A bracelet's clasp needs a ring to tie it to the end of the chain. The clasp has a round eye with a 1.8 mm bore, in a rim of 0.9 mm round section. The chain's last link is 1.6 mm round wire, 5.3 by 3.8 mm inside. Both must swing freely on the ring, and the clasp has to lean to either side while the wearer feels for the catch.

A snag pulls the two apart with 50 N; the ring must not open. It lives on the skin in sweat and water and has to match a polished gold chain. Keep it under 8 mm wide. We build 50,000 bracelets a year, with one such ring in each.

The eye decides the wire. In a 1.8 mm bore, 1.1 mm wire leaves 0.7 mm for leaning; wire as thick as the chain's would leave 0.2 mm.

The ring is a flat oval, 8 by 6.1 mm outside and 5.8 by 3.9 mm inside. The eye's rim and the link's wire take 2.5 mm of that length, so both move freely. Its ends are bent tighter than its sides, and under a pull both neighbours settle there.

An open seam would spread, so the ring is bent from annealed 316 stainless wire, closed through both neighbours and laser-welded. It gives way at about 4 × 45.5 / 2.49 = 73 N, taking 205 MPa as proof stress. The surface of the end bends yields earlier, so a 50 N snag may leave a slight set, which a pull test should measure. The gold coat goes on after the weld.

CAD program (CadQuery, mm):

```python
"""Jump ring."""

from math import cos, radians, tan

import cadquery as cq

JUMP_RING = dict(wire=1.1, length=8, end_r=2, end_angle=105)


def bend(wire, r, start, angle):
    """Round wire bent about the Z axis, from the start angle on."""
    return (
        cq.Workplane("XZ")
        .center(r, 0)
        .circle(wire / 2)
        .revolve(angle, (-r, 0, 0), (-r, 1, 0))
        .rotate((0, 0, 0), (0, 0, 1), start)
    )


def link(wire, length, end_r, end_angle):
    """Oval link: two end bends, joined by pairs of side arcs."""
    centre = (length - wire) / 2 - end_r
    half = end_angle / 2
    side_r = end_r + centre / cos(radians(half))  # where the side arcs meet smoothly

    end = bend(wire, end_r, -half, end_angle).translate((centre, 0, 0))
    flank = bend(wire, side_r, half, 90 - half).translate((0, -centre * tan(radians(half)), 0))

    loop = end.union(flank, clean=False)
    for axis in ((1, 0, 0), (0, 1, 0), (0, 0, 1)):
        loop = loop.union(flank.rotate((0, 0, 0), axis, 180), clean=False)
    return loop.union(end.rotate((0, 0, 0), (0, 0, 1), 180), clean=False)


result = link(**JUMP_RING)
```
